- Closes the front of a sealed stepper motor, holds its front bearing and shaft seal, and bolts it to a machine.
- Datum: mounting face, z rearward, on the shaft's axis.
- Machine: 56 mm square face; pilot 38.1 × 1.5; four 5 mm holes on a 47.14 square, with 7 mm screw heads behind.
- Stator: face at z = 12, bore 31 H6, rotor gap 0.05; outline 56 square cut by a 65.5 circle.
- Winding ends: radius 16.9 to 24.8, from z = 7.5 back.
- Bearing 22 × 7 at z = 5 to 12; lip seal 14 × 4 from z = 0.5; shaft 7 thick in the seal and forward to z = 0.2, tapering to 6.35 at z = −0.7.
- Rubber joint ring: inner radius 25.6, 0.9 wide, 1.1 high, with 4.9 eyes round the screws.
- Four M3 screws at (±23.4, ±15.7); heads 5.5 × 2 on 6.35 × 1.22 washers, below the face.
- 85 N radial, 43 N forward; water jets.
- Tools open in one line. 5,000 a year.

The rotor has only 0.05 mm of air, so the bearing must run true to the stator's bore. I give the bracket a 30.99 mm spigot, 1.5 mm long, and turn it in one holding with the 22.01 mm bearing seat. The body's corners are turned in that holding too. They are then gripped to turn pilot and mounting face.

The rest is a die casting in A380, drafted along the axis. The shaft's opening is only 2.4 mm deep in the casting, but with straight walls it would drag on its core: it too has 2° of draft, which widens its front by 0.08 mm a side. The flange is 5 mm thick. Behind its holes, notches of 4 mm radius clear the 7 mm screw heads. The cavity for the windings is deepest beside the bearing boss, with its floor at z = 3.2, and rises to 5.6 further out.

Head and washer of a tie screw stack 3.2 mm high, so their seats lie 3.6 mm deep. The 7.1 mm pockets open sideways, as a closed one would leave a 1 mm wall. The seal's groove is 0.85 mm deep, which squeezes the 1.1 mm ring by 23 percent.

The part in CadQuery (millimetres):

```python
"""Front bracket."""

import math
import cadquery as cq

HALF = 28
MOUNT_SQUARE, MOUNT_D, MOUNT_CHAMFER = 47.14, 5, 0.2
PILOT_D, PILOT_H, PILOT_CHAMFER = 38.1, 1.5, 0.2
FLANGE_T, FLANGE_CORNER = 5, 4.4
RELIEF_R, RELIEF_DEPTH = 22.3, 0.15
RECESS_R0, RECESS_R1, RECESS_RIB, RECESS_CORNER, RECESS_DEPTH = 11, 16.5, 4.4, 1.8, 0.8
OPENING_D, OPENING_NOTCH_W, OPENING_NOTCH_L = 8.4, 4.3, 11.4
TIE_X = 23.4
TIE_Y = 15.7
TIE_HOLE_D = 3.3
POCKET_W, POCKET_DEPTH, POCKET_ROUND, SPOT_D, SPOT_DEPTH = 7.1, 3.6, 0.6, 6.6, 0.3
BODY_R, NOTCH_R = 32.75, 4
STACK_FRONT = 12
STOCK = 0.4
DRAFT = 1
CORE_DRAFT = 2
CAST_FILLET = 1
BEARING_W = 7
FRONT_BEARING = STACK_FRONT - BEARING_W
SEAT_D, SEAT_RELIEF_D, SEAT_RELIEF_DEPTH, LEAD_IN = 22.01, 20, 0.4, 0.3
HUB_GROOVE_R, HUB_GROOVE_W, HUB_GROOVE_FLOOR = 9.1, 1.8, 2.4
SPIGOT_D, SPIGOT_L, SPIGOT_RUNOUT = 30.99, 1.5, 0.2
LIP_SEAL_D = 14
LIP_SEAL_Z = 0.5
CAVITY_R, FRONT_FLOOR, FRONT_LEDGE, FRONT_LEDGE_R = 25.1, 3.2, 5.6, 21.5
GRIP_FRONT = FLANGE_T + 0.3
STACK_GROOVE_R, STACK_GROOVE_W, STACK_GROOVE_DEPTH, EYE_SEAT_D = 25.85, 1.3, 0.85, 5.4


def tan(degrees):
    return math.tan(math.radians(degrees))


def four(x, y):
    return [(x, y), (-x, y), (-x, -y), (x, -y)]


MOUNT_HOLES = four(MOUNT_SQUARE / 2, MOUNT_SQUARE / 2)
TIE_HOLES = four(TIE_X, TIE_Y)


def lathed(points, rounds=None, radius=CAST_FILLET):
    """A solid of revolution about z from (r, z) corners; those selected by rounds get a fillet."""
    profile = cq.Sketch().polygon([*points, points[0]])
    if rounds:
        profile = profile.vertices(rounds).fillet(radius)
    return cq.Workplane("XZ").placeSketch(profile).revolve(360, (0, 0, 0), (0, 1, 0))


def drafted(sketch, z0, z1, draft):
    """The sketch at z0, drawn to z1; a positive draft narrows it on the way."""
    return cq.Workplane("XY", origin=(0, 0, z0)).placeSketch(sketch).extrude(z1 - z0, taper=draft)


def rounded_rect(width, height, r):
    return cq.Sketch().rect(width, height).vertices().fillet(r)


def corner_notches():
    """The room behind the mounting holes, open to both sides."""
    centre = MOUNT_SQUARE / 2 + NOTCH_R
    return cq.Sketch().push(four(centre, centre)).rect(4 * NOTCH_R, 4 * NOTCH_R).reset().vertices().fillet(NOTCH_R)


def joint_cut(face):
    """What the lathe takes off an end bracket: joint face, spigot and the mouth of the bearing seat."""
    r, seat = SPIGOT_D / 2, SEAT_D / 2
    outline = [(40, 0), (CAVITY_R - 1, 0), (CAVITY_R - 1, -SPIGOT_RUNOUT), (r, -SPIGOT_RUNOUT),
               (r, SPIGOT_L - LEAD_IN), (r - LEAD_IN, SPIGOT_L), (seat + LEAD_IN, SPIGOT_L), (seat, SPIGOT_L - LEAD_IN), (0, SPIGOT_L - LEAD_IN), (0, 3), (40, 3)]
    return lathed([(x, face + z) for x, z in outline])


def stack_groove(face):
    """The stack seal's groove in a joint face, with a seat round each tie screw."""
    return (
        cq.Workplane("XY", origin=(0, 0, face))
        .circle(STACK_GROOVE_R + STACK_GROOVE_W)
        .circle(STACK_GROOVE_R)
        .extrude(-STACK_GROOVE_DEPTH)
        .union(
            cq.Workplane("XY", origin=(0, 0, face))
            .pushPoints(TIE_HOLES)
            .circle(EYE_SEAT_D / 2)
            .extrude(-STACK_GROOVE_DEPTH)
        )
    )


BOSS_R = SPIGOT_D / 2 + STOCK


def boss_r(length):
    return BOSS_R + length * tan(CORE_DRAFT)


def pilot_recesses():
    """Four recesses between ribs that run along the diagonals."""
    sketch = (
        cq.Sketch()
        .circle(RECESS_R1)
        .circle(RECESS_R0, mode="s")
        .rect(PILOT_D, RECESS_RIB, mode="s")
        .rect(RECESS_RIB, PILOT_D, mode="s")
        .vertices()
        .fillet(RECESS_CORNER)
    )
    return drafted(sketch, -PILOT_H, RECESS_DEPTH - PILOT_H, 20).rotate((0, 0, 0), (0, 0, 1), 45)


def shaft_opening():
    """The core of the shaft's opening; it draws to the front and widens that way."""
    r, back = OPENING_D / 2, LIP_SEAL_Z + STOCK
    notch = drafted(rounded_rect(OPENING_NOTCH_L, OPENING_NOTCH_W, 1.2), back, -PILOT_H, -CORE_DRAFT)
    return (
        lathed([(0, back), (r, back), (r + (back + PILOT_H) * tan(CORE_DRAFT), -PILOT_H), (0, -PILOT_H)])
        .union(notch)
        .union(notch.rotate((0, 0, 0), (0, 0, 1), 90))
    )


def front_casting():
    """The front bracket as it leaves the die, parted at the back of the flange."""
    joint, tip = STACK_FRONT + STOCK, STACK_FRONT + SPIGOT_L + STOCK
    seat, seal, floor = SEAT_D / 2 - STOCK, LIP_SEAL_D / 2 - STOCK, FRONT_BEARING + STOCK
    flange = rounded_rect(2 * HALF, 2 * HALF, FLANGE_CORNER)
    trimmed_square = cq.Sketch().rect(2 * HALF, 2 * HALF).circle(BODY_R + STOCK, mode="i")
    pockets = (
        cq.Workplane("XY", origin=(0, 0, -STOCK))
        .pushPoints(four(HALF, TIE_Y))
        .slot2D(2 * (HALF - TIE_X) + POCKET_W, POCKET_W)
        .extrude(POCKET_DEPTH - SPOT_DEPTH + STOCK, taper=CORE_DRAFT)
        .faces(">Z")
        .edges()
        .fillet(POCKET_ROUND)
    )
    p = (
        drafted(trimmed_square, FLANGE_T, joint, DRAFT)
        .cut(drafted(corner_notches(), FLANGE_T, joint, -DRAFT))
        .union(drafted(flange, FLANGE_T, -STOCK, DRAFT))
        .union(lathed([(0, -PILOT_H), (PILOT_D / 2 + STOCK - 0.1, -PILOT_H), (PILOT_D / 2 + STOCK, -STOCK), (0, -STOCK)]))
        .union(lathed([(0, joint), (boss_r(tip - joint), joint), (BOSS_R, tip), (0, tip)]))
    )
    # room for the end turns, deeper toward the bearing boss
    p = p.cut(lathed([(boss_r(tip - joint), joint), (boss_r(tip - FRONT_FLOOR), FRONT_FLOOR), (FRONT_LEDGE_R - 1.2, FRONT_FLOOR), (FRONT_LEDGE_R, FRONT_LEDGE),
                      (CAVITY_R - (joint - FRONT_LEDGE) * tan(CORE_DRAFT), FRONT_LEDGE), (CAVITY_R, joint)], rounds="not >Y"))
    # cored seats of bearing and lip seal
    p = p.cut(lathed([(0, tip), (seat, tip), (seat - STOCK, floor), (seal, floor), (seal - 0.2, LIP_SEAL_Z + STOCK), (0, LIP_SEAL_Z + STOCK)]))
    # a groove between both seats cores the hub out
    top = HUB_GROOVE_W / 2
    bottom = top - (floor - HUB_GROOVE_FLOOR) * tan(CORE_DRAFT)
    p = p.cut(lathed([(HUB_GROOVE_R - top, floor), (HUB_GROOVE_R - bottom, HUB_GROOVE_FLOOR),
                      (HUB_GROOVE_R + bottom, HUB_GROOVE_FLOOR), (HUB_GROOVE_R + top, floor)], rounds="<Y", radius=0.6))
    p = p.cut(shaft_opening()).cut(pilot_recesses()).cut(pockets)

    def at_mouth(e):
        c = e.Center()
        return abs(c.x) > HALF - 0.2 and abs(abs(c.y) - TIE_Y) < POCKET_W / 2 + 0.1 and -STOCK / 2 < c.z < POCKET_DEPTH

    return p.edges().filter(at_mouth).fillet(POCKET_ROUND)


pilot, relief, seal = PILOT_D / 2, FRONT_BEARING - SEAT_RELIEF_DEPTH, LIP_SEAL_D / 2
p = front_casting().cut(joint_cut(STACK_FRONT))
# the body's corners are turned with the bearing seat, and held to turn pilot and mounting face
p = p.cut(lathed([(BODY_R, STACK_FRONT), (BODY_R, GRIP_FRONT), (BODY_R + 1, GRIP_FRONT), (BODY_R + 1, STACK_FRONT)]))
p = p.cut(stack_groove(STACK_FRONT))
p = p.cut(lathed([(0, STACK_FRONT + SPIGOT_L), (SEAT_D / 2, STACK_FRONT + SPIGOT_L), (SEAT_D / 2, FRONT_BEARING), (SEAT_RELIEF_D / 2, FRONT_BEARING), (SEAT_RELIEF_D / 2, relief),
                  (seal + LEAD_IN, relief), (seal, relief - LEAD_IN), (seal, LIP_SEAL_Z), (0, LIP_SEAL_Z)]))
# mounting face, its relief and the pilot's rim
p = p.cut(lathed([(40, 0), (RELIEF_R + 0.3, 0), (RELIEF_R, RELIEF_DEPTH), (pilot, RELIEF_DEPTH), (pilot, PILOT_CHAMFER - PILOT_H),
                  (pilot - 2 * PILOT_CHAMFER, -PILOT_H - PILOT_CHAMFER), (40, -PILOT_H - PILOT_CHAMFER)]))
mounting_face = cq.Workplane(cq.Plane((0, 0, 0), (1, 0, 0), (0, 0, -1)))
p = (
    p.copyWorkplane(mounting_face)
    .pushPoints(MOUNT_HOLES)
    .cskHole(MOUNT_D, MOUNT_D + 2 * MOUNT_CHAMFER, 90, FLANGE_T + 0.01)
)
# bare spot faces seat the tie screws' washers
p = p.copyWorkplane(mounting_face).pushPoints(TIE_HOLES).cboreHole(TIE_HOLE_D, SPOT_D, POCKET_DEPTH)

result = p
```
